In a robot's spring balancer three nested coil springs push on this disc, which pulls a 60 mm rod through a stroke of 267 mm. With the rod's end as zero and the rod toward minus, the springs end at +16, +8 and 0 mm; their outer diameters are 312, 250 and 198 mm, their wires 26, 21 and 17 mm, and at full stroke they push 13.7, 8.9 and 5.9 kN. Each must stay centred. The rod's end has four M12 threads on an 18 mm radius. The barrel is 324 mm inside, and its lid comes within 35 mm of the rod's end; at assembly four screws on a 75 mm radius press on the back with 3.5 kN each. Air must pass freely. 800 are needed yearly.

Stepped seats on a round disc can be left as cast, so the piston is sand cast in ductile iron and only the rod's joint and four holes are machined.

Each step pilots a spring from inside. The radii of 80, 103 and 129 mm stand 1 to 2 mm inside the coils. The rim is 312 mm across, which leaves 6 mm to the barrel all round.

The rod enters a bore 16 mm deep and stops on an 18 mm web. Four M12 screws share 28.5 kN, about 7 kN each, and their heads sink into a recess in the back. The back ends at +30 mm, 5 mm short of the lid.

Four 13 mm holes pass the air and also serve to hold the casting while the rod's seat is cut.

CAD program (build123d, mm):

```python
"""Piston."""

import math
from collections import namedtuple
from build123d import *

STOCK = 3  # on the machined faces of castings
LEAD_IN = 1  # on bores and spigots
PLAY = 0.06  # of spigots in their bores, for each 150 of diameter
PITCH = {3: 0.5, 4: 0.7, 5: 0.8, 6: 1, 8: 1.25, 10: 1.5, 12: 1.75, 16: 2, 20: 2.5, 24: 3}
CORE_HOLE = {3: 2.5, 4: 3.3, 5: 4.2, 6: 5, 8: 6.8, 10: 8.5, 12: 10.2, 16: 14, 20: 17.5, 24: 21}
CLEARANCE = {3: 3.4, 4: 4.5, 5: 5.5, 6: 6.6, 8: 9, 10: 11, 12: 13.5, 16: 17.5, 20: 21}
X, Y, Z = Vector(1, 0, 0), Vector(0, 1, 0), Vector(0, 0, 1)


def polar(r, angle, at=(0, 0)):
    return at[0] + r * math.cos(math.radians(angle)), at[1] + r * math.sin(math.radians(angle))


def ring(r, count, start=0, at=(0, 0)):
    return [polar(r, start + 360 * k / count, at) for k in range(count)]


def heading(a, b):
    return math.degrees(math.atan2(b[1] - a[1], b[0] - a[0]))


def point(axis, level, spot=(0, 0)):
    """A spot on the plane across an axis: (y, z) across X, (x, z) across Y, (x, y) across Z."""
    a, b = spot
    return Vector(level, a, b) if axis.X else Vector(a, level, b) if axis.Y else Vector(a, b, level)


def facing(out, level, spot=(0, 0), x_dir=None):
    return Location(Plane(point(out, level, spot), x_dir=x_dir or (Y if out.X else X), z_dir=out))


def cornered(corners):
    """The circles (a, b, radius) that round a polygon's corners; a hollow corner has a negative radius."""
    circles = []
    for before, here, after in zip(corners[-1:] + corners[:-1], corners, corners[1:] + corners[:1]):
        way = heading(before, here)
        turn = (heading(here, after) - way + 180) % 360 - 180
        r = math.copysign(here[2], turn) if len(here) > 2 else 0
        circles.append((*polar(r / math.cos(math.radians(turn / 2)), way + turn / 2 + 90, here), r))
    return circles


def belt(circles, inset=0):
    """The face inside lines and arcs laid anticlockwise round circles."""
    circles = [(a, b, r - inset) for a, b, r in circles]
    if len(circles) == 1:
        return Face(Wire.make_circle(circles[0][2], Plane((*circles[0][:2], 0))))
    pairs = list(zip(circles, circles[1:] + circles[:1]))
    normals = [heading(c, d) - math.degrees(math.acos((c[2] - d[2]) / math.dist(c[:2], d[:2]))) for c, d in pairs]
    edges = []
    for (c, d), came, goes in zip(pairs, normals[-1:] + normals[:-1], normals):
        if c[2]:
            sweep = (goes - came) % 360 - (360 if c[2] < 0 else 0)
            edges.append(Edge.make_three_point_arc(*(polar(c[2], came + sweep * t, c) for t in (0, 0.5, 1))))
        edges.append(Edge.make_line(polar(c[2], goes, c), polar(d[2], goes, d)))
    return Face(Wire(edges))


def slab(circles, axis, a, b, draft=0, edge=0, inset=0):
    """An outline drawn along an axis from a to b, narrowing by the draft, with its edge at b rounded."""
    with BuildPart() as p:
        extrude(belt(circles, inset), amount=abs(b - a), taper=draft)
        if edge:
            fillet(p.faces().sort_by(Axis.Z)[-1].edges(), edge)
    plane = Plane.YZ if axis.X else Plane.XZ if axis.Y else Plane.XY
    solid = p.part if (b > a) != bool(axis.Y) else p.part.mirror(Plane.XY)
    return Location(point(axis, a)) * plane.location * solid


def spun(profile, axis=Z, at=(0, 0)):
    """A profile of (radius, height) or (radius, height, corner radius), revolved."""
    with BuildPart() as p:
        revolve(Plane.XZ * belt(cornered(profile)), Axis.Z)
    return facing(axis, 0, at) * p.part


def rod(d, axis, a, b, at=(0, 0)):
    return Solid.make_cylinder(d / 2, abs(b - a), Plane(point(axis, min(a, b), at), z_dir=axis))


Holes = namedtuple("Holes", "kind d depth out level spots pitch", defaults=(0,))
Seat = namedtuple("Seat", "d out level height open island spots lead", defaults=(0, 0, [(0, 0)], 0))  # a round face or bore; open: the hole that is there already
Groove = namedtuple("Groove", "d out level height spots", defaults=([(0, 0)],))  # for a circlip in a bore
Flat = namedtuple("Flat", "circles out level height width")  # a face of any outline, cut so wide from its rim


def bore(d, out, level, depth, **more):
    return Seat(d, out, level, depth + 1, lead=LEAD_IN, **more)


def clear(size, depth, out, level, spots):
    return Holes("drill", CLEARANCE[size], depth + 1, out, level, spots)


def drilled(d, depth, out, level, spots):
    return Holes("drill", d, depth, out, level, spots)


def pilot(holes):
    """Diameter and depth of the drill that goes first."""
    if holes.kind == "tap":
        return CORE_HOLE[holes.d] if holes.pitch == PITCH[holes.d] else holes.d - holes.pitch, holes.depth + 3 * holes.pitch
    if holes.kind == "ream":
        return round(holes.d) - (0.2 if holes.d <= 13 else 0.5), holes.depth
    return holes.d, holes.depth


def cutter(feature):
    if isinstance(feature, Groove):
        return rod(feature.d, Z, 0, feature.height)
    if isinstance(feature, Seat):
        r, inner, top, flare = feature.d / 2, feature.island / 2, feature.height, feature.lead + 1
        mouth = [(r, top), (inner - flare, top), (inner, top - flare)] if inner else [(r, top - flare), (r + flare, top), (0, top)]
        return spun([(inner, 0), (r, 0), *(mouth if feature.lead else [(r, top), (inner, top)])])
    d, depth = pilot(feature)
    steps = dict.fromkeys([(feature.d / 2, -feature.depth), (d / 2, -feature.depth), (d / 2, -depth)])
    return spun([(0, STOCK), (feature.d / 2, STOCK), *steps, (0, -depth - 0.3 * d)])


def machine(*features):
    """Cuts seats, faces and holes from the part that is being built."""
    faces = [slab(f.circles, f.out, f.level, f.level + f.height * sum(f.out)) for f in features if isinstance(f, Flat)]
    seats, holes = ([at * tool for f in features if isinstance(f, kind) for tool in [cutter(f)] for at in places(f)] for kind in ((Seat, Groove), Holes))
    for tools in (faces + seats, holes):
        if tools:
            add(tools, mode=Mode.SUBTRACT)


def places(feature, lift=0):
    return [facing(feature.out, feature.level + lift * sum(feature.out), spot) for spot in feature.spots]


SPRING_STEP = 8  # from seat to seat; the steps pilot each spring at both ends
ROD_BOLTS = ring(18, 4, 45)
ROD_D = 60
PISTON_FACE, PISTON_BACK = 16, 18
PISTON_SCREWS = clear(12, PISTON_BACK, Z, PISTON_BACK, ROD_BOLTS)
PISTON_CUTS = [bore(ROD_D + PLAY, -Z, 0, 16), Seat(64, Z, PISTON_BACK, 14), PISTON_SCREWS]
PISTON_VENTS = drilled(13, 18, -Z, PISTON_FACE, ring(57, 4, 45))
Spring = namedtuple("Spring", "wire outer coils free foot head")  # foot, head: how far its seats in barrel and piston lie forward
OUTER_SPRING, INNER_SPRING, CORE_SPRING = Spring(26, 312, 6.8, 760, 0, 0), Spring(21, 250, 8.8, 770, SPRING_STEP, SPRING_STEP), Spring(17, 198, 10.9, 735, SPRING_STEP, 2 * SPRING_STEP)


def piston_casting():
    outer, inner, core = (PISTON_FACE - spring.head for spring in (OUTER_SPRING, INNER_SPRING, CORE_SPRING))
    return spun([(0, -16), (41, -16, 3), (43, outer, 4), (69, outer, 3), (71, core - 10, 2), (79, core - 10, 2), (80, core), (102, core), (103, inner), (128, inner), (129, outer), (156, outer), (155, 30, 4), (0, 30)])


with BuildPart() as p:
    add(piston_casting())
    machine(*PISTON_CUTS, PISTON_VENTS)

result = p.part
```
